This yellow sole carries the drive of a toy robot's right foot. x outward from the foot's middle, y rearward from the hip axis, z from the floor.

- Foot's upper: edge at z = 9.5, rising behind y = −55 to 33.5 at y = 37. Bosses, 5.4 mm with 2.1 mm holes, end at z = 22.5 (x ±25, y −43.5) and 32.5 (x ±13, y 27.2). Two forked keepers, 1.4 mm thick, come down to z = 6.05 and 6.65 over the ends of the toe and heel rollers' pins.
- Gearbox, the foot's only hold on the leg: underside z = 3.1, x −23.2 to −6. Lugs with 2.9 mm holes at x = −14, y = −35.5 and 19.3, underside z = 9.8.
- Motor: along x at y = −25.9, z = 21, 15.1 mm high, ending at x = 19. Keep its 10 mm rear bearing free.
- Tyre: 24 × 9 mm, at y = 6, z = 12.
- Rollers: 10 × 5 mm, already on 2 × 11 mm pins, at y = −44, z = 5 and y = 23.8, z = 5.6; free to turn.
- 70 N sideways pull.
- 100,000 a year.

Everything in the foot is loaded from above, so the sole is an open ABS tray, and its seats for drive and rollers face up. It is moulded with 1.7 mm walls, parted along its rim and gated at the heel. Its underside is at z = 2, so the tyre and the toe roller reach the floor before it does.

Two posts meet the gearbox lugs at z = 9.8 and take 2.6 mm screws. The gearbox hangs lower than the tray's inner floor, so the floor is thinned there to about 1 mm. One rib cradles the motor can; another stands 0.2 mm behind its end and stays below the rear bearing.

Each roller drops with its pin into an open fork, 2.2 mm wide for the 2 mm pin. The upper's keeper ends 0.05 mm above the pin and holds it down against the floor's push. The tyre's window leaves 0.8 mm at each side.

Four deep wells carry the screw heads up to the bosses of the upper, and each well's skirt centres on its boss. These four screws only tie the upper on. The leg holds the foot by the gearbox, so the whole pull passes through the two lug screws, 35 N each if it acts midway between them. That bends a post, 6.1 mm high with a section modulus of 15.1 mm³, to 35 × 6.1 / 15.1 = 14 MPa, against about 40 MPa for ABS. But a pull at the toe, y = −60, puts 70 × 79.3 / 54.8 = 101 N on the front post, or 41 MPa, so as drawn it misses the need. Each post must get a rib on both sides, across the foot, 1.2 mm thick, 4 mm long and up to z = 9, clear of the lug. The section modulus is then 39.7 mm³, and the toe pull gives 101 × 6.1 / 39.7 = 16 MPa.

The part in FreeCAD (millimetres):

```python
"""Right sole. Here x is from the robot's middle, and the foot's middle is at x = 45. The gearbox's sizes (CASE and LUG) are from the wheel's centre."""

import math
import FreeCAD as App
import Part
from FreeCAD import Vector

WALL = 1.7  # large shells
THIN = 1.4  # small shells and ribs
DRAFT = 1
POST_DRAFT = 0.65  # bosses, wells and ribs
BOSS = (5.4, 2.08)
WELL = (7.8, 5.4, 2.9)
WELL_FLOOR, WELL_SKIRT = 1.5, 0.8
PLAY = 0.1  # between pieces that lie still on each other
RUN = 0.2  # between mouldings that move
GLUE = 0.05  # gap under the gearbox
RING_POINTS, RING_COUNT = 36, 22
FOOT_X, SOLE_Z = 45, 2
HEEL_START, HEEL_RUN, HEEL_RISE = -55, 92, 32  # the sole sweeps up toward the heel
SEAM_Z, SEAM_RISE = 9.5, 0.75


def heel(y):
    return HEEL_RISE * (max(0, y - HEEL_START) / HEEL_RUN) ** 2


FOOT = (((SOLE_Z, 18, 72, -57, 23, 0), (2.5, 12, 78, -61.5, 28.5, 0), (4.5, 9.5, 80, -64, 33, 0.3), (8.5, 7, 82.5, -66, 37.5, 0.78),
         (22, 9, 80, -63, 36, 0.5), (38, 12, 74, -57.5, 34, 0.17), (47, 18, 69, -43, 31.5, 0), (48, 28, 60, -30, 22, 0)),
        (FOOT_X, -22), (0.8, 0.8, 0.8, 0.8), 90, heel)
INSTEP_Z = 43.5
FOOT_SCREWS = ((-25, -43.5, 21), (25, -43.5, 21), (-13, 27.2, 31), (13, 27.2, 31))  # from the foot's middle (x, y, z of the seat)
ROLLER_D, ROLLER_W, ROLLER_PIN = 10, 5, (2, 11)
ROLLERS = ((-44, ROLLER_D / 2), (23.8, ROLLER_D / 2 + 0.6))  # toe and heel (y, z)
WHEEL_Y = 6
TYRE_D = 24
TYRE_W = 9
MODULE = 0.5
CENTRE_PLAY = 0.1
STAGES = ((8, 28), (10, 30), (10, 30), (10, 28))  # teeth of pinion and wheel, from the motor on
STAGE_ANGLES = (189, 110, 186, 168)  # from each wheel's centre to its pinion's
CASE_X = (-23.2, -14, -6)
CASE_TOP = INSTEP_Z - WALL - PLAY - TYRE_D / 2  # the instep shuts it in when the toy is lifted
CASE = ((9.3, -8.9), (9.3, 18), (0, CASE_TOP), (-26, CASE_TOP), (-37.5, 16), (-37.5, -8.9))  # outline (y, z)
CASE_LUGS = (-41.5, 13.3)
LUG_Z = (-2.2, 0.6)
MOTOR_FLATS = 15.1
MOTOR_L = 25
MOTOR_BACK_D = 10
UP = Vector(0, 0, 1)


def tan(degrees):
    return math.tan(math.radians(degrees))


def polar(length, degrees):
    return length * math.cos(math.radians(degrees)), length * math.sin(math.radians(degrees))


def slab(x, y, z):
    """All that lies between the given limits."""
    return Part.makeBox(x[1] - x[0], y[1] - y[0], z[1] - z[0], Vector(x[0], y[0], z[0]))


def post(root, tip, d, draft=POST_DRAFT):
    """A round post or core pin, d across at its tip and thicker toward its root."""
    way = tip - root
    if draft:
        return Part.makeCone(d / 2 + way.Length * tan(draft), d / 2, way.Length, root, way)
    return Part.makeCylinder(d / 2, way.Length, root, way)


def prism(x, y, z, taper):
    """A block with the given limits at its foot, and with draft."""
    outlines = []
    for level, inset in ((z[0], 0), (z[1], (z[1] - z[0]) * tan(taper))):
        x0, x1, y0, y1 = x[0] + inset, x[1] - inset, y[0] + inset, y[1] - inset
        corners = [Vector(x0, y0, level), Vector(x1, y0, level), Vector(x1, y1, level), Vector(x0, y1, level)]
        outlines.append(Part.makePolygon([*corners, corners[0]]))
    return Part.makeLoft(outlines, True, True)


def faired(rows, lift):
    """Rows at even steps on the smooth curve that the control polygon gives."""
    for _ in range(5):
        cut = [tuple(p + (q - p) * t for p, q in zip(a, b)) for a, b in zip(rows, rows[1:]) for t in (0.25, 0.75)]
        rows = [rows[0], *cut[1:-1], rows[-1]]
    run = [0]
    for a, b in zip(rows, rows[1:]):
        run.append(run[-1] + math.hypot(b[0] - a[0] + (b[5] - a[5]) * lift, math.dist(a[1:5], b[1:5]) / 2))
    even = []
    for k in range(RING_COUNT):
        s = run[-1] * k / RING_COUNT
        i = max(j for j, length in enumerate(run) if length <= s)
        t = (s - run[i]) / (run[i + 1] - run[i])
        even.append(tuple(p + (q - p) * t for p, q in zip(rows[i], rows[i + 1])))
    return [*even, rows[-1]]


def ring(form, z, x0, x1, y0, y1, rise):
    """The points of one section of a sculpted body."""
    _, (xm, ym), fullness, start, lift = form
    points = []
    for k in range(RING_POINTS):
        c, s = polar(1, start + 360 * k / RING_POINTS)
        r = math.sqrt(2 / (1 + math.sqrt(1 - (2 * c * s * fullness[2 * (s > 0) + (c > 0)]) ** 2)))
        y = ym + r * s * (y1 - ym if s > 0 else ym - y0)
        points.append(Vector(xm + r * c * (x1 - xm if c > 0 else xm - x0), y, z + rise * lift(y)))
    return points


def skin(form, depth=0):
    """A sculpted body lofted through its sections, with its surface sunk by depth."""
    grid, sections = [ring(form, *row) for row in faired(form[0], form[4](10))], []
    for i, points in enumerate(grid):
        below, above, sunk = grid[max(i - 1, 0)], grid[min(i + 1, RING_COUNT)], []
        for k, p in enumerate(points):
            normal = (points[(k + 1) % RING_POINTS] - points[k - 1]).cross(above[k] - below[k])
            normal.normalize()
            q = p - normal * depth
            sunk.append(q if 0 < i < RING_COUNT else Vector(q.x, q.y, p.z + (-depth if i else depth)))
        curve = Part.BSplineCurve()
        curve.interpolate(Points=sunk, PeriodicFlag=True, Parameters=[float(k) for k in range(RING_POINTS + 1)])
        sections.append(Part.Wire([curve.toShape()]))
    return Part.makeLoft(sections, True, False, False, 8)


def screw_well(seat):
    """The well that a screw's head lies in, and what is cut out of it. Its skirt centres on the boss."""
    outside, bore, clear = WELL
    ground = Vector(seat.x, seat.y, 0)
    floor = seat + UP * WELL_FLOOR
    end = floor + UP * WELL_SKIRT
    cuts = [post(ground, seat, bore), post(seat - UP, end + UP * PLAY, clear, 0), post(end + UP * PLAY, floor, BOSS[0] + PLAY, 8)]
    return post(ground - UP, end, outside), cuts


def pilot_hole(top, deep):
    """A drafted core-pin hole for a thread-forming screw, with a lead-in."""
    r = BOSS[1] / 2
    lead_in = Part.makeCone(r + 0.4, r, 0.5, top + UP * 0.2, -UP)
    return lead_in.fuse(Part.makeCone(r, r - deep * tan(0.55), deep - 0.3, top - UP * 0.3, -UP))


def rib(root, top, length_x, length_y):
    """A flat upright rib from root to top, with the given lengths at its tip, with draft."""
    grow = (top - root.z) * tan(POST_DRAFT)
    half_x, half_y = length_x / 2 + grow, length_y / 2 + grow
    return prism((root.x - half_x, root.x + half_x), (root.y - half_y, root.y + half_y), (root.z, top), POST_DRAFT)


def under_seam(lift=0):
    """All below the line where the sole meets the foot's upper."""
    z, top = SEAM_Z + lift, SEAM_RISE * heel(HEEL_START + 120)
    sweep = Part.BezierCurve()
    sweep.setPoles([Vector(-40, HEEL_START, z), Vector(-40, HEEL_START + 60, z), Vector(-40, HEEL_START + 120, z + top)])
    corners = ((HEEL_START + 120, z + top), (150, z + top), (150, -60), (-150, -60), (-150, z), (HEEL_START, z))
    rest = Part.makePolygon([Vector(-40, *corner) for corner in corners])
    return Part.Face(Part.Wire([sweep.toShape(), *rest.Edges])).extrude(Vector(170, 0, 0))


def motor_centre():
    """The motor's centre (y, z) from the axle."""
    y = z = 0
    for (pinion, wheel), angle in zip(STAGES, STAGE_ANGLES):
        dy, dz = polar(MODULE * (pinion + wheel) / 2 + CENTRE_PLAY, angle)
        y, z = y + dy, z + dz
    return y, z


def at(x, y, z):
    return Vector(FOOT_X + x, y, z)


floor, axle = SOLE_Z + WALL, TYRE_D / 2
motor_y, motor_z = motor_centre()

wells, posts, cuts, slots = [], [], [], []
for screw in FOOT_SCREWS:
    well, well_cuts = screw_well(at(*screw))
    wells.append(well)
    cuts += well_cuts
for y in CASE_LUGS:
    top = at(CASE_X[1], WHEEL_Y + y, axle + LUG_Z[0])
    posts.append(post(at(CASE_X[1], WHEEL_Y + y, floor - 0.5), top, BOSS[0]))
    cuts.append(pilot_hole(top, top.z - floor))
stop, under = CASE_X[2] + MOTOR_L + 0.8, motor_z - MOTOR_BACK_D / 2 - RUN  # a rib behind the motor's end cap, below its bearing, and a cradle under its can
for x, top, length_x, length_y in ((stop, under, 1.2, 8), (stop + 2, under - 1, 4, 1.2), (12, motor_z - MOTOR_FLATS / 2 - PLAY, 1.2, 7)):
    posts.append(rib(at(x, WHEEL_Y + motor_y, floor - 0.5), axle + top, length_x, length_y))
for y, z in ROLLERS:
    half = ROLLER_PIN[1] / 2 + THIN
    posts.append(prism((FOOT_X - half, FOOT_X + half), (y - 2.5, y + 2.5), (floor - 0.5, z + ROLLER_PIN[0] / 2), DRAFT))
    half = ROLLER_W / 2 + RUN
    cuts.append(prism((FOOT_X - half, FOOT_X + half), (y - 5.6, y + 5.6), (0, 10), -POST_DRAFT))
    # The open forks that each roller, already pressed on its pin, is dropped into
    r, half = (ROLLER_PIN[0] + RUN) / 2, ROLLER_PIN[1] / 2 + RUN
    bottom = z - ROLLER_PIN[0] / 2 - PLAY
    slots.append(prism((FOOT_X - half, FOOT_X + half), (y - r, y + r), (bottom, bottom + 4), -DRAFT))
opening = slab((FOOT_X - TYRE_W / 2 - 0.8, FOOT_X + TYRE_W / 2 + 0.8), (WHEEL_Y - 9.8, WHEEL_Y + 9.8), (0, 5))
cuts.append(opening.makeFillet(1, [e for e in opening.Edges if e.BoundBox.ZLength > 4]))
cuts.append(slab((FOOT_X + CASE_X[0] - RUN, FOOT_X + CASE_X[2] + RUN), (WHEEL_Y + CASE[-1][0] + 1.8, WHEEL_Y + CASE[0][0] - 1.3), (axle + CASE[0][1] - GLUE, floor + 2)))

body = skin(FOOT).common(under_seam(-PLAY / 2)).cut(skin(FOOT, WALL))
middle = skin(FOOT, WALL / 2)
body = body.multiFuse([*(well.common(middle) for well in wells), *posts]).removeSplitter()
body = body.cut(cuts).removeSplitter()

result = body.cut(slots).removeSplitter()
Part.show(result)
```
